One end of a transformer's oil tank is closed at the bottom by a plate that also carries the drain.

Requirements, with heights from the underside of the tank's floor:
- It closes a trough 550 mm wide outside and 250 mm high, with 6 mm walls and rounded lower corners.
- A corrugated wall laps its outer face from 240 to 250 mm up.
- A drain boss, 32 mm outside with a 10 mm bore, is welded to its outer face on the centre line, 65 mm up.
- A separate rib backs it inside, 225 mm up.
- The ground is 80 mm below the floor.
- Pressure in test is up to 48 kPa; all seams must be oil-tight and reachable from outside.
- 200 a year.

A flat plate is enough here, because the rib leaves only 219 mm between itself and the floor. Simply supported over that height, 6 mm of S235 bends to 0.048 × 219² × 6/(8 × 6²) = 48 MPa. The thickness also matches the trough, so both edges heat alike in welding.

The plate is 550 wide, flush with the trough's sides, but 258 high: it hangs 8 mm below the floor. That ledge gives the bottom seam a corner for a fillet weld from outside, and still leaves 72 mm to the ground. The lower corners stay square, so the ledge widens round the trough's curves.

The drain hole is 14 mm, which leaves 2 mm all round the boss's bore for misplacement, while the boss still covers 9 mm of plate. Outline and hole are cut in one pass from sheet.

CAD program (CadQuery, mm):

```python
"""Pan drain end."""

import cadquery as cq

TANK_W = 550
SKID_H = 80
PAN_T = 6
PAN_H = 250
PAN_END_DROP = 8
DRAIN_Z = 145
DRAIN_PORT = 10

result = (
    cq.Workplane("YZ")
    .center(0, (PAN_H - PAN_END_DROP) / 2)
    .rect(TANK_W, PAN_H + PAN_END_DROP)
    .extrude(PAN_T)
    .cut(
        cq.Workplane("YZ")
        .center(0, DRAIN_Z - SKID_H)
        .circle(DRAIN_PORT / 2 + 2)
        .extrude(PAN_T)
    )
)
```
